- Locks two push-in tube cartridges into an aluminium block, one above the other, and must come out again with a screwdriver.
- Heights from the block's valve face: cartridge axes at 15 and 43 mm.
- Each cartridge is 16.9 mm across, with a groove 2.0 mm wide and 13.6 mm in root diameter.
- Two 2.5 mm holes run up from the valve face through the block, 15.9 mm apart, and cross the 17 mm cartridge bores at the grooves.
- A recess 19.6 × 3.8 mm and 4.7 deep joins the holes at the face. A valve is later screwed flat over it, so nothing may stand proud. A notch in the middle of the recess's long side, 5 mm wide, 5 mm long and as deep, lets the screwdriver in.
- Air pushes each cartridge outward with 177 N in work and 265 N at proof.
- It must not drop out while the valve is off.
- Clean indoor air, -10 to 50 °C; 50,000 a year.

One staple can hold both cartridges, since the two holes pass both grooves. I bend it from 1.8 mm stainless spring wire, which fits the 2.0 mm grooves and the 2.5 mm holes with a little play.

At proof each leg takes 265/2 = 133 N. Treated harshly, as a point load on a 10 mm span between solid metal, that is 133 × 10/4 = 332 N·mm. Divided by the wire's 0.57 mm³ section modulus it gives about 580 MPa, which spring-hard wire carries.

The legs stand 15.4 mm apart on centre, touching the groove roots. They end 51 mm from the face, 8 mm past the upper axis, so that cartridge is held on both sides too.

Just beyond the lower axis each leg follows the groove inward and back, a kink of about 0.4 mm that snaps behind the cartridge. The bow lies 0.4 mm below the face. Its bends have a centre-line radius of 3.6 mm, twice the wire, and the tips are pointed to find the holes.

The part in FreeCAD (millimetres):

```python
"""Clip, drawn lying flat: y is the height from the valve face, and x = 0 is midway between the legs."""

import math

import FreeCAD as App
import Part
from FreeCAD import Vector

PORT_Z = (15, 43)
CLIP_D, CLIP_ROOT, CLIP_R, CLIP_HUG, CLIP_Z, CLIP_POINT = 1.8, 13.6, 3.6, 15, (1.3, 51), 0.6
CLIP_HALF = (CLIP_ROOT + CLIP_D) / 2


def clip_line():
    """Centre line of half the clip, from the middle of its bow; a kink snaps behind the lower cartridge, and the leg runs on past the upper one."""
    hug = math.radians(CLIP_HUG)
    reach = CLIP_HALF + CLIP_R
    kink_y = PORT_Z[0] + reach * math.sin(hug)
    top_y = PORT_Z[0] + 2 * reach * math.sin(hug)

    def hug_point(y, angle):
        return Vector(CLIP_HALF * math.cos(angle), y + CLIP_HALF * math.sin(angle), 0)

    bow_start = Vector(0, CLIP_Z[0], 0)
    bow_end = Vector(CLIP_HALF - CLIP_R, CLIP_Z[0], 0)
    bend_mid = Vector(
        CLIP_HALF - CLIP_R + CLIP_R * math.sqrt(0.5),
        CLIP_Z[0] + CLIP_R - CLIP_R * math.sqrt(0.5),
        0,
    )
    bend_end = Vector(CLIP_HALF, CLIP_Z[0] + CLIP_R, 0)
    run_end = Vector(CLIP_HALF, PORT_Z[0], 0)
    kink_start = hug_point(PORT_Z[0], hug)
    kink_mid = Vector(reach * math.cos(hug) - CLIP_R, kink_y, 0)
    kink_end = hug_point(top_y, -hug)
    leg_start = Vector(CLIP_HALF, top_y, 0)
    leg_end = Vector(CLIP_HALF, CLIP_Z[1], 0)

    curves = [
        Part.LineSegment(bow_start, bow_end),
        Part.Arc(bow_end, bend_mid, bend_end),
        Part.LineSegment(bend_end, run_end),
        Part.Arc(run_end, hug_point(PORT_Z[0], hug / 2), kink_start),
        Part.Arc(kink_start, kink_mid, kink_end),
        Part.Arc(kink_end, hug_point(top_y, -hug / 2), leg_start),
        Part.LineSegment(leg_start, leg_end),
    ]
    return Part.Wire([c.toShape() for c in curves])


profile = Part.Wire([Part.makeCircle(CLIP_D / 2, Vector(0, CLIP_Z[0], 0), Vector(1, 0, 0))])
half = clip_line().makePipeShell([profile], True, False)
tip = max(half.Edges, key=lambda e: e.CenterOfMass.y)
half = half.makeChamfer(CLIP_POINT, [tip])

result = half.fuse(half.mirror(Vector(0, 0, 0), Vector(1, 0, 0)))
Part.show(result)
```
